When a battery drawer is pushed shut, something has to press the pack into its socket. Please design that piece; it sits on the inside of the drawer's back wall.

Datum: inner face of the back wall, midway between the drawer handle's two M6 screws. These are 120 apart and come through the wall from outside; they need threads on the inside.
- The pack's rear face is 25 ahead of the wall. It is 176 wide and reaches from 34 below the datum to 86 above.
- The pack is lowered in from above, by hand, and must find its place.
- A lock sits 66 to the right and 46 up; keep 15 clear around its axis.
- Mating the plug takes about 25 N.

One per vehicle, 300 a year.

The piece has to bridge 25 mm between wall and pack and give the handle its threads. One stepped strip of 2 mm 5052 aluminium does both, laser cut and bent.

Its foot, 144 by 24 mm, lies on the wall and holds two pressed-in M6 nuts, so the handle's screws fix it with no fasteners of its own. From there a shelf steps forward and a riser turns up, its front face exactly 25 mm from the wall, flat against the pack. The top leans back by 30° and leads the pack in as it comes down.

Shelf and riser are 80 mm wide, which keeps them 26 mm from the lock's axis. The 25 N acts about 15 mm above the foot's bend: 0.375 Nm on 80 by 2 mm is 7 MPa, which 5052 bears easily. With the foot held on the wall, 23 mm of shelf and 15 mm of riser give by about 0.04 mm under that load (E = 70 GPa, I = 53 mm⁴), so the thin sheet stays stiff enough to seat the plug.

CAD program (build123d, mm):

```python
"""Battery strap. Steps from the drawer's back wall to the pack, which it pushes into the socket; y is up, z forward."""

from math import cos, radians, sin
from build123d import *

CLINCH = {3: 4.2, 4: 5.4, 6: 8.7}
DRAWER_T = 2
FLARE, FLARE_ANGLE = 12, 30  # leads the pack in from above
PACK_GAP = 27
STRAP_W, STRAP_RISER_W, STRAP_RISER = 144, 80, 18
HANDLE_PITCH = 120


def bend(plane, start, end, t, angle=90):
    """Bends the sheet on that plane along its edge from start to end, at an inside radius of one thickness.

    The flange lies to the left of the edge and a positive angle folds it up. Its plane is returned:
    the origin in the middle of the bend's end, y leading away from the bend.
    """
    a, b = plane.from_local_coords(start), plane.from_local_coords(end)
    along, up = (b - a).normalized(), plane.z_dir
    reach = 2 * t if angle > 0 else -t
    centre = (a + b) / 2 + up * reach
    revolve(Face(Wire.make_polygon([a, b, b + up * t, a + up * t])), Axis(centre, along if angle > 0 else -along), abs(angle))
    turned = up * cos(radians(angle)) - up.cross(along) * sin(radians(angle))
    return Plane(centre - turned * reach, x_dir=along, z_dir=turned)


def lip(plane, length, height, r=2):
    """The sketch of a plain flange with rounded corners."""
    with BuildSketch(plane) as sketch:
        Rectangle(length, height, align=(Align.CENTER, Align.MIN))
        if r:
            fillet(sketch.vertices().group_by(Axis.Y)[-1], r)
    return sketch.sketch


t, foot, ends = DRAWER_T, 24, STRAP_RISER_W / 2
with BuildPart() as strap:
    with BuildSketch():
        RectangleRounded(STRAP_W, foot, 4)
        with GridLocations(HANDLE_PITCH, 0, 2, 1):
            Circle(CLINCH[6] / 2, mode=Mode.SUBTRACT)
    extrude(amount=t)
    shelf, shelf_l = bend(Plane.XY, (-ends, foot / 2), (ends, foot / 2), t), PACK_GAP - 5 * t
    extrude(lip(shelf, STRAP_RISER_W, shelf_l, 0), t)
    riser = bend(shelf, (-ends, shelf_l), (ends, shelf_l), t, -90)
    extrude(lip(riser, STRAP_RISER_W, STRAP_RISER, 0), t)
    extrude(lip(bend(riser, (-ends, STRAP_RISER), (ends, STRAP_RISER), t, -FLARE_ANGLE), STRAP_RISER_W, FLARE, 4), t)

result = strap.part
```
